- Rear half of a three-pole, 630 A, 415 V deck's insulating case, beside hot copper and arc gas; 16,000 a year, two per switch, one turned top to bottom.
- From the middle pole in the terminals' mid-plane (mm, z forward): 45x5 terminals at x 0, ±65, top and bottom, slotted 7x8 at pole +14, y ±30; lugs twist them with 40 N m.
- Cover at z 8; its 8.8 sleeves pass the terminals at y ±70.
- Carrier, 32 wide, back at z -20, slides 28; side pockets 8.5 long; 34x12 arm rearward at x -50.
- Its contact bridges and their springs sweep from pole -37.5 to +8.5, y ±36, back to z -13; this counts the 2 that the thrown carrier sinks into each buffer.
- Buffers, 6x32x40, outside x -104 and 99.
- Opening spring, 12 across, ends at x 62, z -26.3.
- 1 mm arc plates at pole -15.5, -18, -20.5.
- Barrier dovetails, 7 wide, x ±32.5.
- Frame at z -37.5, posts at x -98 and 76, y ±50.2; M6 bolts at x -107.5 and 102.5, y ±70.

The base has to hold live copper still, keep three poles apart and guide a thrown carrier. It is compression moulded in BMC, which keeps its shape beside hot copper and resists tracking; a nylon would creep under the screws. Top and bottom are alike, so one mould serves both decks.

Each terminal lies over a key 48 mm from the outer wall's middle. A lug's 40 N m becomes 40/0.048 = 830 N on key and wall, and the cover's sleeve stays unloaded. A rib braces the key's pedestal.

Where the carrier passes the partitions they widen into glands 13 mm long. That is more than its 8.5 mm pockets, so no pocket opens a way for arc gas. The gas leaves by two shallow slits under each terminal. Two gussets tie each end wall to the floor beside its buffer.

The mould's halves shut on each other in the terminal pockets, so these lean 3°, from 46.3 mm wide at the seam to 45.2 mm at the bed.

The model, in CadQuery:

```python
"""Deck base."""

import math
import cadquery as cq

DRAFT = 0.5
SHUT_OFF = 3
PLAY = 0.2  # round moulded and stamped pieces
SIDES = (1, -1)
LARGE_PILOT, LARGE_CLEAR = 4.4, 5.3  # holes in BMC for 4.8 thread-cutting screws: with its draft the pilot is 4.3 half way down the thread
POLE_PITCH = 65
POLES = (-POLE_PITCH, 0, POLE_PITCH)
DECK_LEFT, DECK_RIGHT, DECK_TOP = -117.5, 112.5, 80
DECK_BACK = -37.5
DECK_SEAM = 8
DECK_WALL, DECK_SKIN = 4, 3
DECK_FLOOR = DECK_BACK + DECK_SKIN
CORNER = 20  # the notch behind each corner flange
SKIRT, SKIRT_TOP = 3, 55  # the cover's end walls lap over the base
ROOM_LEFT, ROOM_RIGHT = -110, 105
ROOM_TOP = DECK_TOP - CORNER - DECK_WALL
FIXING_X, FIXING_Y = (DECK_LEFT + CORNER / 2, DECK_RIGHT - CORNER / 2), DECK_TOP - CORNER / 2
FIXINGS = [(x, s * FIXING_Y) for x in FIXING_X for s in SIDES]
FIXING_HOLE = 7
WELLS = [(x, s * FIXING_Y) for x in POLES for s in SIDES]
WELL_TUBE = 19
WELL_SPIGOT, SPIGOT_END = 8.8, -14  # sleeves the screw, for 14 of creepage to the terminal
SHROUD_RAIL = 88.5
RAIL_BACK = -23.5
RAIL_STEP = 84.5
RAIL_TOP = 89.5
SHROUD_WIDE, SHROUD_HIGH, SHROUD_GROOVE = 7, 5, (1.5, 2.2, 2.5)  # the groove takes a terminal shroud: deep, high, and past the seam
BASE_NOTCH = (75, 84)  # for a screwdriver, at the centre frame
PARTITIONS = [x + 25 for x in POLES[:2]]
PARTITION_LAP = 5
GLAND_LONG, GLAND_HALF = 13, 19.5  # where the carrier passes a partition; longer than its pockets, so that no arc gas gets by
VENT_X, VENT_FLOOR = (10.5, 22), -12  # arc gas passes under each terminal into two cooling rooms
SLIT_WIDE, SLIT_DEEP = 6, 1.2  # and leaves them along the terminal, away from the operator
BASE_SCREWS = [(x, s * 50.2) for x in (-98, 76) for s in SIDES]
BASE_PILOT, BASE_PILOT_HIGH = 9, 1.5  # locates each base on the centre frame
TERMINAL_WIDE = 45
TERMINAL_THICK = 5
TERMINAL_POCKET = 46.3  # wide at the seam; it narrows to 0.1 a side round the terminal
KEY_SLOT, KEY_RADIUS, KEY_PLAY, PEDESTAL_END = (10.5, 17.5, 26, 34), 1.5, 0.1, 26  # in the tongue, 48 from the outer wall: 40 N m on the lug puts 830 N on the base's key
STROKE = 28
CARRIER_HALF, CARRIER_FRONT, CARRIER_BACK, RUNWAY = 16, 16, -20, (8, 12)  # the carrier's own back wall carries its arm's moment
BUFFER_THICK, BUFFER_WIDE, BUFFER_LONG, OVERRUN = 6, 32, 40, 2.5  # the thrown carrier sinks 2 into it
BUFFER_ROOT = 2.5
GUSSET_KNEE, GUSSET_BEND, GUSSET_SILL = 12, 8, 12  # two gussets tie each end wall to the floor, clear of the bridges; a sill joins each to its runway
BUFFERS_X, BUFFER_Z = (ROOM_LEFT, ROOM_RIGHT - BUFFER_THICK), (CARRIER_FRONT + CARRIER_BACK) / 2
ARM_X = -50
ARM_WIDE = 34
ARM_THICK = 12
ARM_ROOT = 5
ARM_SLOT = (ARM_X - ARM_WIDE / 2 - OVERRUN, ARM_X + ARM_WIDE / 2 + STROKE + OVERRUN, -ARM_THICK / 2 - 1, ARM_THICK / 2 + 1)
OPENING_X = (8, 62)
OPENING_Z = CARRIER_BACK - 6.3
OPENING_SPRING = {"wire": 1, "outer": 12, "active_coils": 18, "free_length": 84, "fitted_length": OPENING_X[1] - OPENING_X[0]}
SPLITTERS_X, SPLITTER_Y, SPLITTER_THICK, SPLITTER_HALF, SPLITTER_SEAT = (-15.5, -18, -20.5), (27, 53), 1, 16.5, 14  # in the open gap
SPLITTER_TAB = 9
SPLITTER_TIP = 22.5
BARRIERS_X = (-POLE_PITCH / 2, POLE_PITCH / 2)
BARRIER_THICK = 2.5
DOVETAIL, DOVETAIL_HIGH = 7, 3.5
UPWARD = cq.Plane(origin=(0, 0, 0), xDir=(0, 0, 1), normal=(0, 1, 0))  # sketch in z and x, grow along y


def rise(sketch, start, end, draft=DRAFT, blend=0):
    """Extrude a convex sketch from one height to another, narrowing on the way."""
    solid = cq.Workplane(origin=(0, 0, start)).placeSketch(sketch).extrude(abs(end - start), taper=draft)
    if blend:
        solid = solid.faces(">Z").edges().fillet(blend)
    return solid if end > start else solid.mirror("XY", (0, 0, start))


def block(x0, x1, y0, y1, start, end, radius=0, draft=DRAFT, blend=0):
    sketch = cq.Sketch().push([((x0 + x1) / 2, (y0 + y1) / 2)]).rect(abs(x1 - x0), abs(y1 - y0)).reset()
    if radius:
        sketch = sketch.vertices().fillet(radius).reset()
    return rise(sketch, start, end, draft, blend)


def posts(places, diameter, start, end, draft=DRAFT):
    long = abs(end - start)
    tip = diameter / 2 - long * math.tan(math.radians(draft))
    post = cq.Solid.makeCone(diameter / 2, tip, long, cq.Vector(0, 0, start), cq.Vector(0, 0, 1 if end > start else -1))
    return cq.Workplane().pushPoints(places).eachpoint(lambda place: post.moved(place))


def shroud_groove():
    outer = SHROUD_RAIL + SHROUD_WIDE
    return outer - SHROUD_GROOVE[0], outer + 1, DECK_TOP - 2, DECK_TOP + SHROUD_GROOVE[1]


def deck_rails(end):
    """The barriers' dovetail rails and the shroud blocks on the deck's top, from the seam to an end."""
    slit, foot, root = BARRIER_THICK / 2 + 0.1, DOVETAIL / 2 + 0.1, DECK_TOP - 1
    shoulder, ankle = DECK_TOP + DOVETAIL_HIGH, DECK_TOP + 0.6
    # The fin's two flanks run on down to the root, inside the dovetail
    fin_left = slit + (foot - slit) * (shoulder - root) / (shoulder - ankle)
    fin_right = 4.5 + (5.2 - 4.5) * (RAIL_TOP - root) / (RAIL_TOP - RAIL_STEP)
    fin = [(slit, RAIL_TOP), (slit, shoulder), (fin_left, root), (fin_right, root), (4.5, RAIL_TOP)]
    tail = [(foot, root), (7.7, root), (9, RAIL_STEP), (foot, RAIL_STEP)]
    fin, tail = (
        rise(cq.Sketch().polygon([(BARRIERS_X[1] + x, y) for x, y in [*corners, corners[0]]]), DECK_SEAM, end)
        for corners in (fin, tail)
    )
    rails = fin.union(tail).mirror("YZ", (BARRIERS_X[1], 0, 0), union=True)
    outer, top = SHROUD_RAIL + SHROUD_WIDE, DECK_TOP + SHROUD_HIGH
    shroud = (
        block(SHROUD_RAIL, outer, root, top, DECK_SEAM, 0)
        .cut(block(*shroud_groove(), DECK_SEAM, DECK_SEAM - SHROUD_GROOVE[2], draft=SHUT_OFF))
        .union(block(SHROUD_RAIL + 0.2, SHROUD_RAIL + 2.7, root + 0.1, top - 0.1, 0, end - 3))
    )
    return rails.union(shroud).mirror("YZ", (0, 0, 0), union=True)


def splitter_slot(x, low, high, room=PLAY / 2):
    return x - SPLITTER_THICK / 2 - room, x + SPLITTER_THICK / 2 + room, low - room, high + room


def splitter_tab(outer):
    return (SPLITTER_Y[1] - SPLITTER_TAB, SPLITTER_Y[1]) if outer else (SPLITTER_Y[0], SPLITTER_Y[0] + SPLITTER_TAB)


def splitter_seat():
    """Three splitter plates stand upright in its grooves, each with a tab in a deep pocket."""
    seat = block(SPLITTERS_X[-1] - 2.5, SPLITTERS_X[0] + 2.5, SPLITTER_Y[0] - 2, ROOM_TOP + 1, DECK_FLOOR, -SPLITTER_SEAT)
    for k, x in enumerate(SPLITTERS_X):
        for span, floor in ((SPLITTER_Y, SPLITTER_HALF), (splitter_tab(outer=k == 1), SPLITTER_TIP + PLAY)):
            seat = seat.cut(block(*splitter_slot(x, *span, 0.12), -SPLITTER_SEAT, -floor))
    return seat


def rooms(body, left, right, partitions, low, high, end):
    walls = [left - DECK_WALL / 2, *partitions, right + DECK_WALL / 2]
    for start, stop in zip(walls, walls[1:]):
        body = body.cut(block(start + DECK_WALL / 2, stop - DECK_WALL / 2, low, high, DECK_SEAM, end, 2, blend=0.8))
    return body


def gusset(wall, inward, end, runway):
    knee, face = -GUSSET_KNEE, wall + inward * BUFFER_THICK
    back, toe = wall - inward, face + inward * abs(end - knee)
    side = [(end, back), (DECK_SEAM, back), (DECK_SEAM, face - inward * PLAY), (knee, face), (end, toe)]
    profile = (
        cq.Workplane(UPWARD)
        .polyline(side)
        .close()
        .extrude(ROOM_TOP)
        .edges(cq.selectors.NearestToPointSelector((face, ROOM_TOP / 2, knee)))
        .fillet(GUSSET_BEND)
    )
    return (
        block(back, toe, CARRIER_HALF + PLAY, GLAND_HALF, end, DECK_SEAM)
        .intersect(profile)
        .union(block(back, wall + inward * GUSSET_SILL, RUNWAY[0] + 1, GLAND_HALF - 1, end, runway))
    )


def pole_chambers(body, end, runway):
    """Three chambers, and through them the carrier's runway, with a gland at each partition and a buffer's seat between two gussets at each end."""
    body = rooms(body, ROOM_LEFT, ROOM_RIGHT, PARTITIONS, -ROOM_TOP, ROOM_TOP, end)
    body = body.union(block(ROOM_LEFT - 1, ROOM_RIGHT + 1, *RUNWAY, end, runway))
    for x in PARTITIONS:
        body = body.union(block(x + DECK_WALL / 2 - GLAND_LONG, x, -GLAND_HALF, GLAND_HALF, end, DECK_SEAM))
    for wall, inward in zip((ROOM_LEFT, ROOM_RIGHT), SIDES):
        body = body.union(gusset(wall, inward, end, runway))
    root = BUFFER_Z - (BUFFER_LONG / 2 + BUFFER_ROOT - PLAY)
    room = abs(root - DECK_SEAM) * math.tan(math.radians(DRAFT))
    for x in BUFFERS_X:
        body = body.cut(block(x - room, x + BUFFER_THICK + room, -BUFFER_WIDE / 2 - room, BUFFER_WIDE / 2 + room, DECK_SEAM, root, blend=BUFFER_ROOT))
    return body


def mirror_upper_half(body):
    upper = cq.Workplane().box(300, 100, 100, centered=(True, False, True))
    return body.intersect(upper).mirror("XZ", (0, 0, 0), union=True)


def terminal_pocket():
    """A terminal's way out through the base's walls, with the two slits under it."""
    half, bed = TERMINAL_WIDE / 2, -TERMINAL_THICK / 2
    pocket = block(-TERMINAL_POCKET / 2, TERMINAL_POCKET / 2, ROOM_TOP - 2, DECK_TOP + 1, DECK_SEAM, bed, draft=SHUT_OFF)
    for s in SIDES:
        pocket = pocket.union(block(s * (half - SLIT_WIDE), s * half, DECK_TOP - DECK_WALL - 3, DECK_TOP + PLAY, bed, bed - SLIT_DEEP, draft=SHUT_OFF))
    return pocket


pocket, notch, runway, bed = terminal_pocket(), DECK_TOP - CORNER, CARRIER_BACK - PLAY / 2, -TERMINAL_THICK / 2
base = block(DECK_LEFT, DECK_RIGHT, -DECK_TOP, DECK_TOP, DECK_SEAM, DECK_BACK, 1.5)
for x, out in ((DECK_LEFT, -1), (DECK_RIGHT, 1)):
    base = base.cut(block(x - out * (CORNER + 0.3), x + out * 2, notch - 0.3, DECK_TOP + 2, DECK_BACK, 0, 1.5))
    base = base.cut(block(x - out * (SKIRT + 0.5), x + out * 2, -SKIRT_TOP - 0.5, SKIRT_TOP + 0.5, DECK_BACK, DECK_SEAM))
base = base.cut(block(*BASE_NOTCH, DECK_TOP - 1, DECK_TOP + 1, DECK_BACK, DECK_FLOOR))

# Pole chambers, cooling rooms and terminal pockets
base = pole_chambers(base, DECK_FLOOR, runway)
for x in PARTITIONS:
    base = base.union(block(x - DECK_WALL / 2, x - 0.1, 2 - ROOM_TOP, ROOM_TOP - 2, DECK_SEAM, DECK_SEAM + PARTITION_LAP))
    base = base.cut(block(x - GLAND_LONG, x + 4, -CARRIER_HALF - 0.45, CARRIER_HALF + 0.45, DECK_SEAM + PARTITION_LAP, runway))
base = rooms(base, DECK_LEFT + CORNER + DECK_WALL, DECK_RIGHT - CORNER - DECK_WALL, BARRIERS_X, notch, DECK_TOP - DECK_WALL, DECK_FLOOR)
for x in POLES:
    base = base.cut(pocket.translate((x, 0, 0)))
    base = base.union(block(x - DECK_WALL, x + DECK_WALL, notch - 1, FIXING_Y, DECK_FLOOR, bed))
    for s in SIDES:
        base = base.cut(block(x + s * VENT_X[0], x + s * VENT_X[1], ROOM_TOP - 1, notch + 1, bed, VENT_FLOOR))
base = base.cut(block(*ARM_SLOT, CARRIER_BACK, DECK_BACK))
dam = ARM_SLOT[0] - ARM_ROOT  # with the runways and the carrier it shuts the arm's slot off from the chambers
base = base.union(block(dam - DECK_WALL, dam, -RUNWAY[0] - 1, RUNWAY[0] + 1, DECK_FLOOR, runway))
channel = OPENING_SPRING["outer"] / 2 + 0.3  # guides the opening spring beyond the carrier's pilot
mouth, end = OPENING_X[0] + STROKE + OVERRUN + 0.5, OPENING_X[1] + DECK_WALL
base = (
    base.cut(block(PARTITIONS[1] - GLAND_LONG, mouth, -RUNWAY[0], RUNWAY[0], runway, DECK_FLOOR))
    .union(block(mouth, OPENING_X[1] + 1, channel, RUNWAY[0] + 1, DECK_FLOOR, runway))
    .union(block(mouth, OPENING_X[1] + 1, -2, 2, DECK_FLOOR, OPENING_Z - channel + 0.2))
    .union(block(OPENING_X[1] - 0.1, end, -RUNWAY[0] - 1, RUNWAY[0] + 1, DECK_FLOOR, runway))
)

# Each tongue lies over a key on a pedestal; a rib braces that between the splitters' seat and the next wall
left, right, low, high = KEY_SLOT
for x, wall in zip(POLES, [*PARTITIONS, ROOM_RIGHT + 1]):
    base = (
        base.union(block(x + left - PLAY, x + PEDESTAL_END, low - PLAY, high + PLAY, DECK_FLOOR, bed, KEY_RADIUS))
        .union(block(x + left + KEY_PLAY, x + right - KEY_PLAY, low + KEY_PLAY, high - KEY_PLAY, bed, -bed, KEY_RADIUS, blend=0.8))
        .union(block(x + SPLITTERS_X[0] + 2, wall, (low + high - DECK_SKIN) / 2, (low + high + DECK_SKIN) / 2, DECK_FLOOR, -SPLITTER_SEAT - 1))
    )
base = (
    base.union(posts(WELLS[::2], WELL_TUBE, DECK_FLOOR, bed))
    .cut(posts(WELLS[::2], WELL_SPIGOT + PLAY, bed, SPIGOT_END - 0.3))
    .cut(posts(WELLS[::2], LARGE_PILOT, SPIGOT_END - 0.3, SPIGOT_END - 16))
    .union(posts(BASE_SCREWS[::2], BASE_PILOT, DECK_BACK, DECK_BACK - BASE_PILOT_HIGH, 5))
    .cut(posts(BASE_SCREWS[::2], LARGE_CLEAR, DECK_FLOOR, DECK_BACK - BASE_PILOT_HIGH))
    .cut(posts(FIXINGS, FIXING_HOLE, DECK_SEAM, 0))
)
seat = splitter_seat()
for x in POLES:
    base = base.union(seat.translate((x, 0, 0)))
base = base.union(deck_rails(RAIL_BACK))

result = mirror_upper_half(base)
```
